The cap closes the top of an outrunner's rotor and carries the propeller. Heights are in mm from the motor's foot.

- Shaft: 2.02 across, pressed in from below until its 2.9 collar meets the cap at 11.9.
- Steel ring: 16.4 bore, 18 outside, top face at 11.5, pressed on from below.
- Twelve magnets, 3.3 wide, are glued inside the ring with their tops at 10.2. The cap must space them evenly.
- The still winding reaches 11.3, out to radius 6.1. Its steel core is 14 across, with its top at 10.2. The bearing tube in the middle, 6.4 across, is still too and reaches 11.4.
- Propeller: seat at 14.5, two M2 screws 5 apart that reach 2.3 deep.
- Torque 30 mN m, thrust 3.8 N, 38,000 rpm.
- Air must pass through to cool the winding.
- 2,000 needed each year.

At 38,000 rpm the cap must run true and weigh little. I turn it from aluminium 6061-T6 and mill the openings.

The web is 1 mm thick, from 11.9 to 12.9, and clears the winding by 0.6 mm and the bearing tube by 0.5 mm. A 9 mm hub rises from it to the propeller's seat. That gives the M2 threads 2.6 mm of depth, so the screws don't reach through to the bearing tube below them. The torque puts only 30 / 5 = 6 N on each screw.

A 16.46 mm spigot presses into the ring's 16.4 mm bore, and the rim above it stops the ring. Below the spigot hangs a comb 1 mm high, with twelve gaps of 3.34 mm. The magnets' tops enter them and are spaced without a jig. The comb's 14.5 mm bore clears the winding's core by 0.25 mm all round.

Six curved slots, 2.2 mm wide, let air through the web outside the hub.

The model, in CadQuery:

```python
"""Bell cap."""

import math

import cadquery as cq

M2 = 2
BELL_D, SEAT_Z = 18, 14.5
STATOR_H = 6
POLES = 12
STATOR_Z = 4.2
TUBE_TOP = 11.4
COLLAR_T = 0.5
SHAFT_D = 2
MAGNET_W = 3.3
COMB_H, COMB_D, COMB_GAP = 1, 16.3, MAGNET_W + 0.04  # teeth on the cap space the magnets
RING_BORE, RING_Z, RING_H = 16.4, 4.1, 7.4
CAP_Z, CAP_TOP, CAP_CEILING = RING_Z + RING_H, 12.9, TUBE_TOP + COLLAR_T
SPIGOT_D, SPIGOT_Z, SPIGOT_BORE, CAP_BORE = RING_BORE + 0.06, STATOR_Z + STATOR_H, 14.5, SHAFT_D
CAP_HUB_D, CAP_EDGE, VENTS, VENT_W, VENT_R, VENT_ARC = 9, 0.6, 6, 2.2, 5.9, 24
PROP_SCREW_SPAN = 5  # T-mount, 2 x M2
LEAD_IN = 0.2

bore, spigot, comb, rim, hub, foot = CAP_BORE / 2, SPIGOT_D / 2, COMB_D / 2, BELL_D / 2, CAP_HUB_D / 2, SPIGOT_Z - COMB_H
cap = (
    cq.Workplane("XZ")
    .polyline([
        (bore, CAP_CEILING + LEAD_IN), (bore + LEAD_IN, CAP_CEILING), (SPIGOT_BORE / 2, CAP_CEILING), (SPIGOT_BORE / 2, foot),
        (comb - LEAD_IN, foot), (comb, foot + LEAD_IN), (comb, SPIGOT_Z), (spigot, SPIGOT_Z + LEAD_IN),
        (spigot, CAP_Z), (rim, CAP_Z), (rim, CAP_TOP - CAP_EDGE), (rim - CAP_EDGE, CAP_TOP), (hub, CAP_TOP),
        (hub, SEAT_Z - LEAD_IN), (hub - LEAD_IN, SEAT_Z), (bore, SEAT_Z),
    ])
    .close()
    .revolve(360, (0, 0, 0), (0, 1, 0))
)

inner, outer = VENT_R - VENT_W / 2, VENT_R + VENT_W / 2
c, s = math.cos(math.radians(VENT_ARC / 2)), math.sin(math.radians(VENT_ARC / 2))
slot = (
    cq.Workplane("XY", origin=(0, 0, CAP_CEILING))
    .moveTo(outer * c, -outer * s)
    .threePointArc((outer, 0), (outer * c, outer * s))
    .tangentArcPoint((inner * c, inner * s), relative=False)
    .threePointArc((inner, 0), (inner * c, -inner * s))
    .tangentArcPoint((outer * c, -outer * s), relative=False)
    .close()
    .extrude(SEAT_Z - CAP_CEILING)
)
for vent in range(VENTS):
    cap = cap.cut(slot.rotate((0, 0, 0), (0, 0, 1), (vent + 0.5) * 360 / VENTS))

screws = (
    cq.Workplane("XY", origin=(0, 0, CAP_CEILING))
    .polarArray(PROP_SCREW_SPAN / 2, 0, 360, 2)
    .circle(M2 / 2)
    .extrude(SEAT_Z - CAP_CEILING)
)
gaps = (
    cq.Workplane("XY", origin=(0, 0, foot))
    .polarArray(comb, 0, 360, POLES)
    .rect(COMB_GAP, COMB_GAP)
    .extrude(COMB_H)
)

result = cap.cut(screws).cut(gaps)
```
